Two opposed jaws clamp a plastic tote by its rim. Design the piece that joins an air cylinder's moving yoke to the parts that touch the tote. The datum is the tool flange's centre, z up, x along the jaw; the jaw's inner face stands 200 mm from it when shut.

- Gripper plate above: underside at z = −12.
- Yoke, on the inner face: M8 threads at x = ±30, z = −76 and −29. It ends at z = −88.
- Lifting lip, 230 mm long, inner face, z = −174 to −160: M6 threads at x = ±90 and ±30, z = −167.
- Rubber pad, 210 × 60 × 5, glued above the lip.
- Lug for a coupling link, inner face: M6 threads at x = −103 and −91, z = −24.5.

The tote pushes outward with up to 2.6 kN, at worst just above the lip, and each jaw must also carry 450 N of weight. Two per gripper, 2,000 a year.

All neighbours sit on one flat face, so a flat plate is enough. It is laser-cut from 8 mm S235 with all its holes in the same cut, then tumbled and powder-coated.

The tote pushes the plate away from the yoke, so it bends from the yoke's lower screws. With 2.6 kN pressing 83 mm below them, the section through their holes, 212 mm wide and 8 mm thick, sees 95 MPa. At 4 mm it would see four times that and yield.

The width matches the lip. The plate reaches from z = −13, which clears the gripper plate by 1 mm, to −179, which covers the lip's back with 5 mm to spare.

Four 9 mm holes take the yoke's screws, and six 6.6 mm holes take those of lip and lug. All screws go in from outside, so the lip can be changed with the jaw in place. Corners are rounded to 3 mm.

The part in CadQuery (millimetres):

```python
"""Gripper jaw."""

import cadquery as cq

CLEARANCE = {3: 3.4, 4: 4.5, 5: 5.5, 6: 6.6, 8: 9, 10: 11, 12: 13.5, 16: 17.5, 24: 26}

PLATE_T = 15
PLATE_TOP = 3
PLATE_UNDER = PLATE_TOP - PLATE_T
CYLINDER = (162, 99, 78)
CYLINDER_Y = 79
YOKE = (6, 16)
JAW_Y = CYLINDER_Y + CYLINDER[1] + sum(YOKE)
CYLINDER_Z = PLATE_UNDER - CYLINDER[2] / 2
JAW_W, JAW_TOP, JAW_BOTTOM, JAW_T, JAW_CORNER = 230, PLATE_UNDER - 1, -179, 8, 3
JAW_LIP = 14
LIP_Z = JAW_BOTTOM + 5
LIP_TAPS = [(x, LIP_Z + JAW_LIP / 2) for x in (-90, -30, 30, 90)]
JAW_HOLES = [(x, CYLINDER_Z + z) for x in (-30, 30) for z in (-25, 22)]
ROCKER_Z = -32
JAW_LUG, JAW_LUG_X = (25, 32, 15), -97
LUG_TAPS = [(JAW_LUG_X + x, ROCKER_Z + JAW_LUG[2] / 2) for x in (-6, 6)]

jaw = (
    cq.Workplane("XZ", origin=(0, JAW_Y, 0))
    .moveTo(0, (JAW_TOP + JAW_BOTTOM) / 2)
    .rect(JAW_W, JAW_TOP - JAW_BOTTOM)
    .extrude(-JAW_T)
    .edges("|Y")
    .fillet(JAW_CORNER)
    .pushPoints(JAW_HOLES)
    .circle(CLEARANCE[8] / 2)
    .cutBlind(-JAW_T)
    .pushPoints(LIP_TAPS + LUG_TAPS)
    .circle(CLEARANCE[6] / 2)
    .cutBlind(-JAW_T)
)

result = jaw
```
